A 10.5 kg battery, 280 mm wide, stands on a small frame on top of an unmanned carrier's lid, and this member supports its front edge. It spans between two 20 mm round side tubes that lie on the same lid with 444 mm between their inner faces. Two bearers run back from it, centred 130 mm either side of the middle, with their tops 12 mm above the lid; ahead of it a connector starts 12 mm in front of the battery's face. Rough ground can treble the 52 N that rests on it, and 50 are needed a year for outdoor use.

Its top has to be level with the bearers, so the height is 12 mm. Flat tube of 20 x 12 x 1.5 mm in S235 gives that height and a 20 mm wide ledge under the battery, and ends flush with the battery's face, clear of the connector.

Taken as a free beam with no help from the lid, 155 N in the middle gives 155 x 444 / 4 = 17 N m. On a section modulus of 291 mm³, with the corners rounded, that is 59 MPa, so there is ample reserve.

The ends are sawn square at 444 mm. They touch the round side tubes at their widest point, 10 mm above the lid. The weld runs across the top and down both sides to about 5 mm above the lid, where the gap is 1.3 mm. Below that the gap widens to 10 mm at the lid, too much to fill on a 1.5 mm wall, and it stays open as a vent and drain. Notching would fit more closely, but at this load it would add work for nothing.

CAD program (CadQuery, mm):

```python
"""Battery bar."""

import cadquery as cq

TUBE_D = 20
TUBE_WALL = 1.5
DECK_Y = 232
BEARER_W, BEARER_H, BEARER_R = 20, 12, 2
BATTERY_BAR_L = 2 * DECK_Y - TUBE_D
length = BATTERY_BAR_L

bore = (
    cq.Workplane("YZ")
    .rect(BEARER_W - 2 * TUBE_WALL, BEARER_H - 2 * TUBE_WALL)
    .extrude(length)
    .edges("|X")
    .fillet(BEARER_R - TUBE_WALL)
)

bar = (
    cq.Workplane("YZ")
    .rect(BEARER_W, BEARER_H)
    .extrude(length)
    .edges("|X")
    .fillet(BEARER_R)
    .cut(bore)
)

result = bar
```
